This hidden ballast keeps an indoor floor lamp upright and anchors its column; 2,000 are needed a year, each of at least 6.5 kg, to resist 10.9 N m from the arms and about 7 kN from the column's nut. Measured from its underside, a 0.8 mm cover sits on it at 52.2 mm with a 32 mm flat, falls on a 295 mm radius to 292 mm across at 13.7 mm, and is 303.4 mm across inside the rim below that. A 13.7 mm threaded nipple comes down the centre to 11.5 mm and takes a 19 mm hex nut, 14 mm tall, on a 1 mm toothed washer; a 6 mm cord enters at the back, 7.7 mm up, and the space round the nut must hold a 16 by 20 by 12 mm terminal block, a cord grip with two M4 screws 18 mm apart and an M4 earth screw, behind a 112 mm screwed lid, with a 296 mm pad beneath.

The ballast has to be heavy, low and hollow in the middle, so I cast it in grey iron and paint it black. A 297 mm disc, 12 mm thick at the edge and 14 mm at the hub, puts most of the mass near the floor; the whole piece comes to about 7.4 kg.

The 120 mm hub rises to the cover's flat and carries the nut's pull straight up to the column. Under it, a cored recess 91 mm across has its roof faced over 80 mm, 30 mm up. That gives nut and fittings one flat seat and leaves 22 mm of iron above the nut. A 13 mm channel leads the cord in from a notch at the back.

Cast sides have 4 degrees of draft and 3 mm corners. Three M4 and four M3 holes are tapped 9 mm deep for the fittings and lid. The lid sits in a shallow step, clear of the pad.

The model, in CadQuery:

```python
"""Weight."""

from math import cos, radians, sin, tan
import cadquery as cq

M3 = (3, 2.5)  # diameter, drill
M4 = (4, 3.3)
BASE_H = 55
SHEET = 0.8  # the cover's thickness
SEAT_D, NIPPLE_HOLE = 32, 14  # the cover's flat, and the hole for the nipple
FELT_T = 2
WEIGHT_D, WEIGHT_RIM, WEIGHT_MID, CAST_DRAFT, CAST_R = 297, 12, 14, 4, 3
HUB_D, HUB_H, HUB_TOP, WEIGHT_H = 120, 41, 49, BASE_H - SHEET - FELT_T
RECESS_D, RECESS_H, SPOT_D, SPOT_Z = 91, 27.5, 80, 30  # room for the nut and the wiring
PLATE_D = 112
PLATE_PLAY = 1
PLATE_SEAT = 2
PLATE_PCD = 102
CHANNEL_W, CHANNEL_H, NOTCH_W, NOTCH_Y = 13, 8.5, 20, 128  # way for the cord
CLAMP_AT, CLAMP_PITCH, EARTH_AT, BLOCK_AT = (-26, 0), 18, (26, 0), (0, -27)
STUD_DEPTH, STUD_DRILL = 9, 11.1  # tapped holes
CLAMP_HOLES = [(CLAMP_AT[0] + s * CLAMP_PITCH / 2, CLAMP_AT[1]) for s in (-1, 1)]
PLATE_HOLES = [(PLATE_PCD / 2 * cos(radians(a)), PLATE_PCD / 2 * sin(radians(a))) for a in (30, 150, 270)]
TAPPED = [(M4, SPOT_Z, [*CLAMP_HOLES, EARTH_AT]), (M3, SPOT_Z, [BLOCK_AT]), (M3, PLATE_SEAT, PLATE_HOLES)]
CAST_LEAN = tan(radians(CAST_DRAFT))


def weight_body():
    r = WEIGHT_D / 2
    points = [
        (0, 0),
        (r, 0),
        (r - WEIGHT_RIM * CAST_LEAN, WEIGHT_RIM),
        (HUB_D / 2, WEIGHT_MID),
        (HUB_D / 2 - (HUB_H - WEIGHT_MID) * CAST_LEAN, HUB_H),
        (SEAT_D / 2, HUB_TOP),
        (SEAT_D / 2 - (WEIGHT_H - HUB_TOP) * CAST_LEAN, WEIGHT_H),
        (0, WEIGHT_H),
        (0, 0),
    ]
    section = cq.Sketch().polygon(points).vertices("not(<Y or >Y)").fillet(CAST_R)
    notch = cq.Sketch().rect(NOTCH_W, 2 * (r - NOTCH_Y)).vertices().fillet(CAST_R)
    return (
        cq.Workplane("XZ")
        .placeSketch(section)
        .revolve(360, (0, 0, 0), (0, 1, 0))
        .cut(cq.Workplane("XY", origin=(0, r, 0)).placeSketch(notch).extrude(WEIGHT_MID, taper=-CAST_DRAFT))
    )


def weight_pocket():
    """The recess for nut and wiring, and the cord's channel out to the notch."""
    channel = cq.Sketch().trapezoid(CHANNEL_W, CHANNEL_H, 90 - CAST_DRAFT).vertices(">Y").fillet(CAST_R)
    return (
        cq.Workplane("XY")
        .circle(RECESS_D / 2)
        .extrude(RECESS_H, taper=CAST_DRAFT)
        .faces(">Z")
        .edges()
        .fillet(CAST_R)
        .union(cq.Workplane("XZ", origin=(0, 0, CHANNEL_H / 2)).placeSketch(channel).extrude(-NOTCH_Y))
    )


weight = (
    weight_body()
    .cut(weight_pocket())
    .cut(cq.Workplane("XY").circle(SPOT_D / 2).extrude(SPOT_Z))
    .cut(cq.Workplane("XY").circle(NIPPLE_HOLE / 2).extrude(BASE_H))
    .cut(cq.Workplane("XY").circle((PLATE_D + PLATE_PLAY) / 2).extrude(PLATE_SEAT))
)
for (d, drill), z, points in TAPPED:
    holes = cq.Workplane("XY", origin=(0, 0, z)).pushPoints(points)
    weight = weight.cut(holes.circle(d / 2).extrude(STUD_DEPTH))
    weight = weight.cut(holes.circle(drill / 2).extrude(STUD_DRILL))

result = weight
```
